The moving rod of an electric cylinder pushes and pulls a motion platform with up to 20.4 kN, over a stroke of 650 mm. At full stroke the leg measures 2453 between its joints.

Datum: the floor of the piston's socket. The socket has an M48 × 1.5 thread up to 55 and a plain 50 mm centring bore from 55 to 65. Inside the rod runs the ball screw, whose guide bush is 39.5 in diameter and slides along the rod's inner wall. The rod passes through a lined bush of 50 bore and a wiper. At the lower stop the cylinder's outer face is 833 above the datum; at least 40 mm of rod must then still show, for tools. The fitting on the upper end has a male M42 × 1.5 thread, 46 long under its shoulder.

Dust and hall air reach the outside. 180 a year.

The screw's guide bush asks for a 40 mm bore and the cylinder's bush for a 50 mm outside, so the rod is a C45 tube with a 5 mm wall. It is finished at 49.95 mm, ground and hard chromed to run under the wiper. Only its ends need turning.

A length of 885 mm leaves 52 mm outside at the lower stop. The foot has 52 mm of M48 thread and a 4 mm relief; above that the full diameter enters the socket's centring bore. The head has an M42 thread inside, 48 mm deep, with its relief below.

The foot's relief is the weakest place: 45.6 mm outside and 40 inside leave 376 mm², so 20.4 kN gives 54 MPa. For buckling, I treat the whole 2453 mm leg as this tube, pinned at both ends. It would carry π²EI/L² = 62 kN, three times the load.

The part in FreeCAD (millimetres):

```python
"""Rod."""

import FreeCAD as App
import Part
from FreeCAD import Vector

LEAD_IN = 0.8  # chamfer on the outer edge of the upper end
ROD_D, ROD_PLAY, ROD_BORE, ROD_L = 50, 0.05, 40, 885
ROD_FOOT_THREAD = 48
ROD_FOOT_L = 52
ROD_HEAD_THREAD, ROD_HEAD_L = 42, 46
RELIEF_W = 4  # thread reliefs


def bore(d, depth, top):
    return Part.makeCylinder(d / 2, depth, Vector(0, 0, top - depth))


def turned(*outline):
    """Half a section, as (diameter, z), to revolve about z."""
    points = [Vector(d / 2, 0, z) for d, z in outline]
    return Part.Face(Part.makePolygon(points + points[:1]))


d, foot, root = ROD_D - ROD_PLAY, ROD_FOOT_THREAD, ROD_FOOT_THREAD - 2.4
half = turned(
    (0, 0),
    (root, 0),
    (foot, 1.2),
    (foot, ROD_FOOT_L),
    (root, ROD_FOOT_L),
    (root, ROD_FOOT_L + RELIEF_W),
    (d, ROD_FOOT_L + RELIEF_W),
    (d, ROD_L - LEAD_IN),
    (d - 2 * LEAD_IN, ROD_L),
    (0, ROD_L),
)
rod = half.revolve(Vector(0, 0, 0), Vector(0, 0, 1), 360)
rod = rod.cut(bore(ROD_BORE, ROD_L, ROD_L))
rod = rod.cut(bore(ROD_HEAD_THREAD, ROD_HEAD_L + 2, ROD_L))
rod = rod.cut(bore(ROD_HEAD_THREAD + 0.5, RELIEF_W, ROD_L - ROD_HEAD_L - 2))

result = rod.removeSplitter()
Part.show(result)
```
